To keep a robot's cables from being wrung, its head may turn only 85° each way; this plate ends the travel and tells the controller where straight ahead is. It sits on an aluminium (6061-T6) neck shaft of 25 mm diameter with two flats 22 mm apart, facing ±x, in a 3.2 mm space between a spacer above and a retaining clip below. A fixed 5 mm pin stands at 22.8 mm radius, 91.3° clockwise from +x seen from above. On +x a slotted optical switch reaches in to 18 mm from the axis; its slot is 5 mm high and 28.5 mm from the axis at its floor. The switch should also show to which side the head is turned. A hand can drive the plate against the pin with 8 N m. Make 2,000 a year, for indoor use.

One flat vane can do all three jobs, so I laser cut it from 3 mm S235 and zinc plate it. That thickness fills the space on the shaft and leaves about 1 mm on each side in the switch's slot.

The vane covers 177.4°. One radial edge lies on +x and marks straight ahead. To one side of centre the beam is blocked, to the other it is free, so the controller always knows which way to turn home. The pin covers 6.3° to each side of its own centre, so both edges meet it when the plate has turned 85°.

The vane's 26 mm radius spans the whole pin and stays 2.5 mm off the slot's floor. Elsewhere the plate shrinks to 17 mm radius, 3.3 mm clear of the pin and 1 mm clear of the switch.

Two flats 22.2 mm apart key it. Their 0.1 mm of play on each side lets the shaft turn about 1° in the plate before two of its edges bear. So the head stops near 86°, which twists the cables 1% more, and straight ahead is known only to about 1° either way. At 8 N m each of the two edges takes about 740 N. The metal yields there, at 235 MPa or more, until a strip about 1 mm wide carries the load: a dent less than 0.02 mm deep, which adds up to 0.2° of play.

As drawn, the plate therefore misses the 85° limit by about 1°. Its hole must be laser cut narrower and, after plating, broached to at most 0.04 mm more than the shaft measures across its flats, which leaves 0.2° of play each way. Each edge of the vane must also move out by 0.2°. Then the head stops at 85°, and straight ahead is known to 0.4°.

CAD program (FreeCAD, mm):

```python
"""Limit plate. One edge of its vane marks straight ahead; each edge meets the stop pin at an end of the pan."""

import math
import FreeCAD as App
import Part
from FreeCAD import Vector

PLATE = 3  # thickness
PAN_STOP = 85
STOP_PIN = (5, 30)
STOP_PIN_R = 22.8
STOP_PIN_ANGLE = PAN_STOP + math.degrees(math.asin(STOP_PIN[0] / 2 / STOP_PIN_R))  # from the home switch
SPACER_BORE = 25.2
VANE_FLAT = 11
LIMIT_R = 26
FAR = 600  # reaches past any piece

span, hub = 360 - 2 * STOP_PIN_ANGLE, STOP_PIN_R - STOP_PIN[0] - 0.8
vane = Part.makeCylinder(LIMIT_R, PLATE, Vector(0, 0, 0), Vector(0, 0, 1), span)
plate = vane.fuse(Part.makeCylinder(hub, PLATE))

flats = 2 * VANE_FLAT + 0.2
bore = Part.makeCylinder(SPACER_BORE / 2, PLATE).common(
    Part.makeBox(flats, FAR, PLATE, Vector(-flats / 2, -FAR / 2, 0))
)
plate = plate.cut(bore).removeSplitter()

result = plate
Part.show(result)
```
